A shaft turning at up to 670 rpm links two slides, with a coupling at each end. Design the cover for one coupling; a machine has two, and we build 60 machines a year.

Measure from the bottom of the seat in the slide's flange. The seat is 35.2 mm in bore and 8 mm deep. The coupling is 30 mm across and ends at 25 mm. At 20 mm sits its M3 clamp screw, with a 5.5 mm head, whose axis passes 10 mm to one side of the shaft's centre. It must be tightened with the cover in place. From 37 mm on, a fixed guard tube of 31 mm outside diameter covers the shaft. It has a 6 mm hole at 46 mm for a push-in plug that ties it to your part.

For service the cover must slide back along the guard tube, together with the flange, which is glued to it and unscrews from the slide. It only has to keep fingers out.

The cover has to clear a 30 mm coupling, slide over a 31 mm tube and enter a 35.2 mm seat. A tube of 35 mm with a 1.5 mm wall does all three: its 32 mm bore leaves 1 mm round the coupling and 0.5 mm round the guard. It is sawn from aluminium tube, drilled in a jig and anodised.

At 55 mm long it fills the 8 mm seat, passes the coupling and overlaps the guard by 18 mm. A 6 mm hole at 46 mm, in the middle of that overlap, lines up with the guard's own hole for the plug.

The second hole, at 20 mm, reaches the clamp screw. The screw's axis crosses the wall at asin(10/16) = 39° to square, which narrows the view. A 10 mm hole leaves just under 7 mm clear, so the 5.5 mm head passes as well as the key. Left open, it would let a fingertip reach the coupling, 2.5 mm below the tube's outside. A 10 mm push-in plug must therefore close it before the shaft turns, and may reach in no more than 2 mm.

The model, in FreeCAD:

```python
"""Coupling sleeve. Its larger hole reaches the link hub's clamp screw. Unscrewed with its flange, it slides back over the guard, and the link shaft lifts out.
x runs along the sleeve from its middle; the bottom of the flange's seat lies at x = -27.5."""

import FreeCAD as App
import Part
from FreeCAD import Vector

PROFILE = 40
HALF = PROFILE / 2
STUB_FROM = 19
HUB_LONG = 10
SPIDER_LONG = 10
HUB_BACK = STUB_FROM + 2 * HUB_LONG + SPIDER_LONG
ACCESS_D, ACCESS_Z = 6, HUB_BACK - HUB_LONG / 2 - HALF
LINK_FLANGE = 12
SLEEVE_D = 35
SLEEVE_LONG = 55
SLEEVE_IN = 8
GUARD_WALL = 1.5
GUARD_LAP = 18
SLEEVE_ACCESS = 10
SLEEVE_AT = LINK_FLANGE - SLEEVE_IN + SLEEVE_LONG / 2
SLEEVE_HOLES = [((SLEEVE_LONG - GUARD_LAP) / 2, ACCESS_D), (ACCESS_Z - SLEEVE_AT, SLEEVE_ACCESS)]

start = Vector(0, 0, -SLEEVE_LONG / 2)
outside = Part.makeCylinder(SLEEVE_D / 2, SLEEVE_LONG, start)
inside = Part.makeCylinder(SLEEVE_D / 2 - GUARD_WALL, SLEEVE_LONG, start)
piece = outside.cut(inside)
piece.rotate(Vector(0, 0, 0), Vector(0, 1, 0), 90)

# the holes go through the upper wall only
for x, d in SLEEVE_HOLES:
    piece = piece.cut(Part.makeCylinder(d / 2, SLEEVE_D, Vector(x, 0, 0)))

result = piece
Part.show(result)
```
